Background: each guide shaft of a pneumatic slide runs in two ball bushes inside one bore. Something must keep the bushes apart and store grease for the slide's whole life.

- The bore is 40 mm H7 and 200 mm long.
- Each bush is 58 mm long, and its outer end lies 9.75 mm inside the body's end face.
- Bush ends: a solid rim out to 38.4 mm in diameter. The balls nearer the shaft must stay open to the grease.
- The shaft is 25 mm and slides through.
- Store at least 20 g of grease at 0.9 g/cm³.
- The last circlip must snap in at any tolerance of the stack, with no more than 0.5 mm of end play at nominal sizes.
- Axial load is only the bushes' drag.
- It is pushed in by hand, 1,200 a year.

The gap between the bushes is 200 − 2 × (9.75 + 58) = 64.5 mm. A sleeve 64.1 mm long fills it and leaves 0.4 mm of play for the last circlip.

With next to no load, it can be turned from aluminium tube, parted and faced to length. Inside the closed, greased bore it needs no coating.

The outside is 39.8 mm, so it slides into the 40 mm bore by hand. The inside is 34 mm. Around the 25 mm shaft that leaves π/4 × (34² − 25²) × 64.1 = 26.7 cm³, room for 24 g of grease. The wall of 2.9 mm meets each bush only on its outer rim, so the moving shaft can carry grease into the open ends. All four edges have 0.5 mm chamfers.

CAD program (CadQuery, mm):

```python
"""Bush spacer."""

import cadquery as cq

EDGE = 0.5  # broken edges, and the mouths of holes
BODY_L = 200
STRIKE_T = 4
CLIP_T = 1.75
CLIP_DEPTH = STRIKE_T + CLIP_T  # to the groove's inner wall
WIPER_W = 4
BUSH_L = 58
BUSH_DEPTH = CLIP_DEPTH + WIPER_W
SPACER_D, SPACER_BORE = 39.8, 34  # its bore holds 20 g of grease, which the shaft carries into the open ends of both bushes
STACK_PLAY = 0.4  # lets the last circlip snap in at any tolerance
SPACER_L = BODY_L - 2 * (BUSH_DEPTH + BUSH_L) - STACK_PLAY

spacer = (
    cq.Workplane("XY")
    .circle(SPACER_D / 2)
    .circle(SPACER_BORE / 2)
    .extrude(SPACER_L / 2, both=True)
    .edges("%CIRCLE")
    .chamfer(EDGE)
)

result = spacer
```
